Behind the tilting motor of a drone, one plate carries the two servos that steer it and keeps rain out of the electronics further back; 50 are needed a year. Seen in Y and Z from the body's axis, its front face bears on a nose of 105.6 mm bore, with M3 threads at (33, 33), (−33, −33), (−44, 16) and (16, −44). The servos' 40 × 20 mm cases pass through it, centred at (31, −6) with the long side along Z and at (−6, 31) with it along Y, their 18 mm wide flanges lie on its front face with screws at 48 × 10 mm, and leads leave at the case's end. Six 3.4 mm motor leads must pass near the middle, as must two screws with 5.5 mm heads at (0, −17) and (−17, 0), an air-data sensor hangs behind on M3 screws at (−27, −14) and (−27, 2), and a stalled servo's rod pushes with 230 N across its case, 24 mm ahead. A foam plug, 38 mm wide and 10 mm thick, seals the motor leads in their hole.

A stalled servo's push tips it with 230 × 24 = 5,500 N mm. Two screws, 14 mm from the flange's far edge, hold that with about 200 N each. So the 6 mm plate, in PA12, has bosses that give the tapping screws 8 mm of depth.

I print it flat in nylon powder: two pockets, bosses and a raised collar come out in one piece.

Each pocket has 0.3 mm of play round the servo and a slot at the end for the lead, so the servo drops in with its lead attached. But the pocket is 20.6 mm wide and the flange only 18 mm, so a 0.3 mm slit stays open along both sides of each case, and would let rain through. I bed each flange in neutral-cure silicone sealant. Once the servo is screwed down, I run a 2 mm bead of it on the front face, along both sides of the case and round its corners to the flange.

The hole for the motor leads is 37 mm wide and centred at (−2, −2). From there the far edges of the two screw heads lie 17.9 mm out, just inside its 18.5 mm radius, so those screws go in through it. A collar 4 mm high stands round the hole and keeps water on the plate from running in. Rain that falls into the hole is stopped by the foam plug, which is pressed in from behind after those screws and fills the 6 + 4 = 10 mm of plate and collar. But the six leads pass through the plug in a ring, and leave a channel almost 4 mm wide between them that the foam can't close. I fill it with the same sealant, worked in between and round the leads from behind. The outside diameter is 105 mm.

The model, in FreeCAD:

```python
"""Head bulkhead. X runs along the body's axis toward the nose; the plate's front face lies at X = -32.5."""

import FreeCAD as App
import Part
from FreeCAD import Vector

LAND_R, PLAY, SPIGOT_WALL = 55, 0.2, 2
SPIGOT_R = LAND_R - PLAY
SPIGOT_BORE_R = SPIGOT_R - SPIGOT_WALL
CLEAR_M3 = 3.4
PILOT_D = 2.3
PILOT_BOSS = 7
PILOT_DEPTH = 8
CUP_X = 0.5
SERVO_L, SERVO_W, SERVO_H, SERVO_NOSE = 40, 20, 26, 10  # low-profile standard servo; output 10 from one end
SERVO_TAB_Z = -10
SERVO_HOLES = (48, 10)
SERVO_MID = SERVO_NOSE - SERVO_L / 2
GROMMET_L = 3
GROMMET_W = 4.2
SPLINE_Z = (0.5, 4)
HORN_T = 4.5
BALL_STAND = 9
BALL_X = CUP_X - BALL_STAND
HEAD_SERVO_AT = (31, 4)  # the yaw servo's output; the pitch servo's is its mirror image
HEAD_SERVO_X = BALL_X - BALL_STAND - HORN_T - SPLINE_Z[0]
BULKHEAD_X, BULKHEAD_T, BULKHEAD_HOLE_D = HEAD_SERVO_X + SERVO_TAB_Z, 6, 37
BULKHEAD_HOLE_AT = (-2, -2)  # toward the two screws at (0, -17) and (-17, 0), which go in through the hole
BULKHEAD_SCREWS = [(33, 33), (-33, -33), (-44, 16), (16, -44)]
BULKHEAD_COLLAR = 4
SENSOR_AT = (-27, -6)
SENSOR_HOLES = 16


def fore(x, y=0, z=0):
    """With z pointing toward the nose."""
    # local x, y, z run along Y, Z, X
    return App.Placement(Vector(x, y, z), App.Rotation(Vector(1, 1, 1), 120))


def pair(span):
    return (-span / 2, span / 2)


BULKHEAD_SEATS = [fore(BULKHEAD_X, y, z) for y, z in BULKHEAD_SCREWS]
QUARTER_TURN = App.Placement(Vector(0, 0, 0), App.Rotation(Vector(0, 0, 1), 90))
HEAD_SERVOS = [fore(HEAD_SERVO_X, *HEAD_SERVO_AT) * QUARTER_TURN, fore(HEAD_SERVO_X, *HEAD_SERVO_AT[::-1])]
SERVO_SCREWS = [
    App.Placement(Vector(SERVO_MID + u, v, SERVO_TAB_Z), App.Rotation())
    for u in pair(SERVO_HOLES[0])
    for v in pair(SERVO_HOLES[1])
]
SENSOR_SCREWS = [fore(BULKHEAD_X, SENSOR_AT[0], SENSOR_AT[1] + s) for s in pair(SENSOR_HOLES)]


def slab(x, y, z, at):
    """A box between pairs of coordinates, at each of the places."""
    box = Part.makeBox(abs(x[1] - x[0]), abs(y[1] - y[0]), abs(z[1] - z[0]), Vector(min(x), min(y), min(z)))
    return [box.transformed(p.toMatrix()) for p in at]


def post(at, d, z):
    """A cylinder along the z of each place, between two heights."""
    cylinder = Part.makeCylinder(d / 2, abs(z[1] - z[0]), Vector(0, 0, min(z)))
    return [cylinder.transformed(p.toMatrix()) for p in at]


def servo_pocket(at, z):
    """With a slot at its far end, through which the lead and its grommet pass."""
    end = SERVO_NOSE - SERVO_L
    pocket = slab((SERVO_NOSE + 0.3, end - 0.3), pair(SERVO_W + 0.6), z, at)
    slot = slab((end, end - GROMMET_L - 2), pair(GROMMET_W + 0.6), z, at)
    return pocket + slot


hole = [fore(BULKHEAD_X, *BULKHEAD_HOLE_AT)]
screws = [s * h for s in HEAD_SERVOS for h in SERVO_SCREWS]

part = Part.makeCylinder(SPIGOT_BORE_R - 0.3, BULKHEAD_T, Vector(BULKHEAD_X - BULKHEAD_T, 0, 0), Vector(1, 0, 0))
part = part.fuse(post(screws, PILOT_BOSS, (-PILOT_DEPTH, 0))).removeSplitter()
part = part.cut(servo_pocket(HEAD_SERVOS, (-SERVO_H, 0)))  # sealant closes the slits beside the flanges
part = part.cut(post(screws, PILOT_D, (-PILOT_DEPTH, 0)))
part = part.cut(post(BULKHEAD_SEATS, CLEAR_M3, (-BULKHEAD_T, 0)))
part = part.cut(post(SENSOR_SCREWS, CLEAR_M3, (-BULKHEAD_T, 0)))
part = part.fuse(post(hole, BULKHEAD_HOLE_D + 3.2, (0, BULKHEAD_COLLAR)))  # keeps rain from the hole
part = part.cut(post(hole, BULKHEAD_HOLE_D, (-BULKHEAD_T, BULKHEAD_COLLAR)))

result = part.removeSplitter()
Part.show(result)
```
